In the shoulder joints of a robot arm, a crossed roller bearing must be held in its housing and its grease kept in. Heights run outward from the housing's end face, which is 101 mm across. The bearing's split outer ring, 80 mm across, lies 1.0 ± 0.03 mm below that face, or up to 0.12 mm lower if the ring is thin. Its inner ring turns and is 63.8 mm across. The housing has eight M4 threads on a 91 mm circle from 22.5°, and a 4 mm dowel at 180° that stands out 4 mm. A shaft seal of 55 × 63 × 5 mm runs on the turning sleeve. A hub turns over all this, 102.5 mm wide inside, with its ceiling at 9 mm. The bearing sees up to 157 N m of tilt. 200 a year.

The split ring only works when it is squeezed shut, so the cap must press on it before its rim lands. Its spigot is 1.2 mm long against a nominal 1.0 mm. A ring 0.12 mm thin, with 0.03 mm lost on the seat and 0.03 mm on the spigot, still leaves 0.02 mm of squeeze. At the other extreme it is 0.26 mm. The rim therefore doesn't seat flat, and flange sealant on the housing's end face must close the gap under it to keep the grease in.

The cap is turned from 6061-T6, with the spigot's length cut in one chucking to hold that tolerance. A 67 mm relief keeps it off the turning inner ring.

The seal is pressed into a 63 mm bore. This has no shoulder, so the pressing tool must stop the seal 1 mm below the cap's face; 0.5 mm deeper, it would rub on the turning inner ring. At 5.5 mm high, the cap stays 3.5 mm below the hub. The M4 button heads are sunk 0.2 mm under its face, with 2.9 mm of metal left beneath them.

The part in build123d (millimetres):

```python
"""Bearing cap 25. Clamps the output bearing's outer ring, and carries the output seal. Its screws are sunk, so that the hub passes over them. z runs outward along the joint's axis, and the housing's end face is at z = 36.5."""

import math
from types import SimpleNamespace
from build123d import *

SEAT_WALL = 3
JOINT_SIZES = dict(
    shell_d=(129, 106, 94), ring_w=(25, 20, 17), band=(3.5, 3, 2.5),
    lap=(20, 17, 14), socket_t=(12, 10, 10), screw=(4, 3, 3),  # inserts
    body_d=(101, 82, 71), flange_d=(121, 98, 86), mount_pcd=(110, 90, 78), mount_len=(12, 10, 8),  # housings
    cap_pcd=(91, 74, 63), cap_t=(5.5, 4, 5), cap_len=(10, 8, 8), tie_pcd=(93, 76, 65.5), tie_len=(50, 45, 40),
    rim_d=(116, 94, 82), skirt_d=(108, 88, 77), hub_t=(6, 5.5, 4.5), hub_bore=(24, 19, 16), hub_pcd=(37, 29, 23), hub_screw=(5, 4, 3), hub_len=(12, 12, 8),  # output hub
    radial_len=(10, 8, 8), radial_gap=(200, 80, 240), ring_split=(0, 80, 60),  # turn without a radial screw, and of the light ring's split
    dowel_d=(4, 3, 3), dowel_len=(10, 8, 8), dowel_out=(4, 3, 2.5),  # ISO 8734
    seal_d=(63, 52, 42), seal_w=(5, 4, 4), input_seal_d=(50, 37, 32), sleeve_len=(10, 8, 8),  # sealing rings of the slim G series, and the output seal's sleeve
    gear=(25, 20, 17), ratio=(120, 100, 100), gear_torque=(87, 40, 24), teeth_d=(63.5, 50.8, 43.2), cup_len=(22, 21.5, 20),  # strain wave set
    series=("high-torque", "standard", "standard"), rated=(87, 40, 17), peak=(157, 82, 28),  # at the joint: the least of gear, motor and driver
    spline_z=(-2, -2, -4), spline_d=(85, 70, 60), spline_w=(10, 7.5, 6.5), spline_pcd=(75, 62, 54), spline_n=(16, 12, 12), spline_len=(16, 12, 12),
    boss_d=(42, 34, 29), boss_t=(5, 4, 3), boss_pcd=(33.5, 27, 22), boss_n=(8, 8, 6), boss_screw=(4, 3, 3), boss_len=(16, 12, 10),
    clamp_t=(4, 3, 2.5), wave_pcd=(33, 25.5, 20.5), wave_screw=(3, 2.5, 2), wave_len=(12, 10, 8),
    roller_bore=(50, 40, 30), roller_d=(80, 65, 55), roller_w=(13, 10, 10), roller_pcd=(64.3, 52, 42.1), roller=(4.9, 3.8, 3.8),  # output bearing
    journal_d=(40, 30, 25), main_d=(50, 37, 32), main_w=(6, 4, 4), main_no=(6708, 6706, 6705),  # motor bearing
    clip_bore=(39, 29.2, 24.3), clip_wall=(3, 2.2, 1.9), clip_t=(0.8, 0.6, 0.5),  # its retaining ring, of the light single-turn series without lugs
    tube_d=(25, 20, 15), cable_bore=(22, 17, 12), steady_d=(32, 27, 21), steady_no=(6705, 6704, 6702),  # cable tube and its bearings
    stator_d=(85, 70, 50), stack=(13, 10, 8), winding=(5.5, 5, 4), stator_bore=(63, 51, 35), stator_rim=(2.2, 2, 1.6),  # motor
    rotor_bore=(51, 40, 26), motor_torque=(1.4, 0.75, 0.25), motor_amps=(8.2, 5.5, 2.2),
    tail_d=(40, 34, 25), tail_flats=(38, 32, 24), brake_d=(84, 68, 58), brake_w=(16, 13, 12), brake_torque=(1.8, 0.8, 0.3),  # brake
    code_seat_d=(37, 31, 23.5), code_hub_d=(48, 39, 33),  # motor's code ring
    motor_code=((1.5, 64), (1.28, 64), (2, 32)), output_code=((2, 32), (1.5, 32), (1.28, 32)),  # pole width and pole pairs of the master tracks
    link_socket=((14.5, 37, -30), (11, 32, -30), (18, 22, -90)), link_kind=("micro10_flat", "nano8_flat", "nano8"),  # on the driver board: middle of the pins, heading
    tube_socket=((-6, -39.5, 0), (-6.5, -33, 0), (-6.5, -27.5, 0)), tube_kind=("micro10_flat", "nano8_flat", "nano8_flat"),
    motor_socket=((36, 0), (30, 0), (24, 0)), brake_socket=((35, 15.5), (27.5, 12), (23, 10)), led_socket=((22, -26), (16, -21), (10.5, -16.5)),
)
CAP_SCREWS = 8
CAP_TURN = 22.5
DOWEL_TURN = 180
SLEEVE_PITCH = 0.75
SLEEVE_PILOT = 3
SLEEVE_SLOT_DEPTH = 1
SEAL_W = 4
HUB_PILOT = 2.5
ROTOR_OVERHANG = 2
STANDOFF_LEN = 10
CODE_GAP = 1.4
CODE_RING_T = 4.2
CODE_SEAT = 3.5
SLIP, FINE, EDGE = 0.04, 0.02, 0.5  # play of a pilot, play or grip of a ground or reamed fit, lead-in chamfer
CLIP_PLAY = 0.1
NIP = 0.2  # the seat of the output bearing's outer ring is this much shorter than the ring's nominal width, so that the screws also clamp the thinnest ring
HUB_NIP = 0.02  # the hub presses this far on the seal sleeve, which is ground to suit its bearing, and then seats on the shaft's end
THREADS = {2: (0.4, 2.4, 3.8, 1.5), 2.5: (0.45, 2.9, 4.5, 2), 3: (0.5, 3.4, 5.5, 2.5), 4: (0.7, 4.5, 7, 3), 5: (0.8, 5.5, 8.5, 4)}
BUTTON_HEADS = {3: (5.7, 1.65, 2), 4: (7.6, 2.2, 2.5)}  # ISO 7380: diameter, height, key
SUNK_BELOW = 0.2


def joint_sizes(column):
    """One column of the table, with the places along the axis that follow from it."""
    j = SimpleNamespace(column=column, **{name: row[column] for name, row in JOINT_SIZES.items()})
    j.end = j.ring_w / 2  # the shells end at +end and -end
    j.seat_d = j.shell_d - 2 * SEAT_WALL
    j.neck_d = j.seat_d + 1.6
    j.mount_z = j.band - j.end
    j.flange_top = -1
    j.radial_z = j.end / 2
    j.rim_top = j.end + 4
    j.boss_z = j.spline_z + j.cup_len
    j.roller_z = j.boss_z + 2.5
    j.roller_top = j.roller_z + j.roller_w
    j.cap_z = j.roller_top + 1
    j.cap_top = j.cap_z + j.cap_t
    j.cap_sink = BUTTON_HEADS[j.screw][1] + SUNK_BELOW
    j.seal_z = j.roller_top + 0.5
    j.hub_z = j.roller_top + j.sleeve_len
    j.hub_top = j.hub_z + j.hub_t
    j.shaft_top = j.hub_z + HUB_PILOT - HUB_NIP
    j.hub_boss_d = j.roller_bore + 6
    j.sleeve_d = j.roller_bore + 5
    j.shaft_pilot_d = j.roller_bore - 1  # the sleeve's thread passes over it
    j.sleeve_thread = (j.roller_top + SLEEVE_PILOT, j.hub_z - SLEEVE_SLOT_DEPTH)
    j.shaft_thread = (j.sleeve_thread[0] - 1.5 * SLEEVE_PITCH, j.hub_z - EDGE)
    j.socket_d = j.body_d + 1  # board, brake and tie screws pass through it freely
    j.spline_back = j.spline_z - j.spline_w
    j.wall_z = j.spline_back - 0.5
    j.main_top = j.wall_z - SEAL_W - 1.5
    j.main_z = j.main_top - j.main_w
    j.clip_groove = (j.main_top, j.main_top + j.clip_t + CLIP_PLAY)
    j.rotor_top = j.main_z - 2
    j.stack_top = j.rotor_top - ROTOR_OVERHANG
    j.stack_z = j.stack_top - j.stack
    j.rotor_z = j.stack_z - ROTOR_OVERHANG
    j.rotor_seat_d = j.rotor_bore - 0.03
    j.winding_d = j.stator_d - 2 * j.stator_rim
    j.back_z = j.stack_z - j.winding - 1.5
    j.brake_back = j.back_z - j.brake_w
    j.board_z = j.brake_back - STANDOFF_LEN
    j.code_z = j.board_z + CODE_GAP  # face of both encoder rings
    j.code_top = j.code_z + CODE_RING_T
    j.tube_seat_d = j.tube_d - 1
    j.shaft_end = j.code_top + 0.3
    j.steady_z = j.shaft_end + CODE_SEAT
    j.flats_top = j.back_z - 1
    j.standoff_pcd = j.brake_d - 6
    j.lead_r = j.body_d / 2 - 3
    # grooves in the motor housing's wall: inner diameter, outer diameter, floor
    j.head_groove = (j.spline_pcd - THREADS[j.screw][2] - 0.8, j.spline_d - 0.2, j.spline_back - j.screw - 0.5)
    j.winding_groove = (j.stator_bore + 1, j.winding_d + 1.2, j.stack_top + j.winding + 1)
    return j


LARGE, MEDIUM, SMALL = (joint_sizes(column) for column in range(3))
DOWN = (Align.CENTER, Align.CENTER, Align.MAX)
FLIP = Rot(180, 0, 0)


def polar(radius, degrees, z=0):
    return radius * math.cos(math.radians(degrees)), radius * math.sin(math.radians(degrees)), z


def corners(outline):
    """An outline of (diameter, z) or (diameter, z, chamfer) as plain points (radius, z)."""
    plain, points = [(p[0] / 2, p[1]) for p in outline], []
    for k, (here, given) in enumerate(zip(plain, outline)):
        if len(given) == 2:
            points.append(here)
            continue
        for other in (plain[k - 1], plain[(k + 1) % len(plain)]):
            points.append(tuple(a + (b - a) * given[2] / math.dist(here, other) for a, b in zip(here, other)))
    return points


def half_section(outline):
    """The sketch that a turned piece is revolved from."""
    with BuildSketch(Plane.XZ) as sketch:
        with BuildLine():
            Polyline(*corners(outline), close=True)
        make_face()
    return sketch.sketch


def pattern(kind, size, pcd, count, z, depth, turn=0, side=1, counterbore=0, first=0, head=None):
    """A circle of holes in the face at z that looks along side: "tap" or "clear" for a thread; "press", "slip" or a blind H7 "location" for a dowel."""
    places = [polar(pcd / 2, turn + 360 * k / count, z) for k in range(first, count)]
    return SimpleNamespace(kind=kind, size=size, places=places, z=z, depth=depth, side=side, counterbore=counterbore, head=head or THREADS[size][2])


def dowel_holes(j, pcd, z, through=0, count=1, turn=DOWEL_TURN, side=1):
    """Blind holes that dowels are pressed into, or holes through that thickness which slip over them."""
    return pattern("slip" if through else "press", j.dowel_d, pcd, count, z, through or j.dowel_len - j.dowel_out + 1, turn, side)


def hole_sizes(holes):
    """The finished diameter, the drill's diameter, and how much deeper the drill goes."""
    pitch, clearance, *_ = THREADS[holes.size]
    return {"tap": (holes.size, holes.size - pitch, 3 * pitch), "clear": (clearance, clearance, 0),
            "press": (holes.size - FINE, holes.size - 0.2, 1), "slip": (holes.size + FINE, holes.size - 0.2, 0), "location": (holes.size, holes.size - 0.2, 1)}[holes.kind]


def mouths(holes, lift=0):
    """A place over each hole of a pattern, with z out of the face."""
    return [Pos(p) * (Location() if holes.side > 0 else FLIP) * Pos(0, 0, lift) for p in holes.places]


def drill(patterns):
    for holes in patterns.values():
        finished, drilled, deeper = hole_sizes(holes)
        with Locations(*mouths(holes)):
            Cylinder(finished / 2, holes.depth, align=DOWN, mode=Mode.SUBTRACT)
            if deeper:
                Cylinder(drilled / 2, holes.depth + deeper, align=DOWN, mode=Mode.SUBTRACT)
            if holes.counterbore:
                Cylinder((holes.head + 0.5) / 2, holes.counterbore, align=DOWN, mode=Mode.SUBTRACT)


def bearing_cap_outline(j):
    relief, spigot, low = round(j.roller_pcd + 3), j.roller_d - SLIP, j.cap_z + NIP
    return [(relief, j.roller_top), (spigot, j.roller_top, 0.3), (spigot, low), (j.body_d, low, 0.3), (j.body_d, j.cap_top, 0.3),
            (j.seal_d + 2 * EDGE, j.cap_top), (j.seal_d, j.seal_z + j.seal_w), (j.seal_d, j.seal_z), (relief, j.seal_z)]


def bearing_cap_holes(j):
    return dict(cap=pattern("clear", j.screw, j.cap_pcd, CAP_SCREWS, j.cap_top, j.cap_t, CAP_TURN, counterbore=j.cap_sink, head=BUTTON_HEADS[j.screw][0]),
                dowel=dowel_holes(j, j.cap_pcd, j.cap_top, j.cap_t))


j = LARGE

with BuildPart() as cap:
    revolve(half_section(bearing_cap_outline(j)), Axis.Z)
    drill(bearing_cap_holes(j))

result = cap.part
```
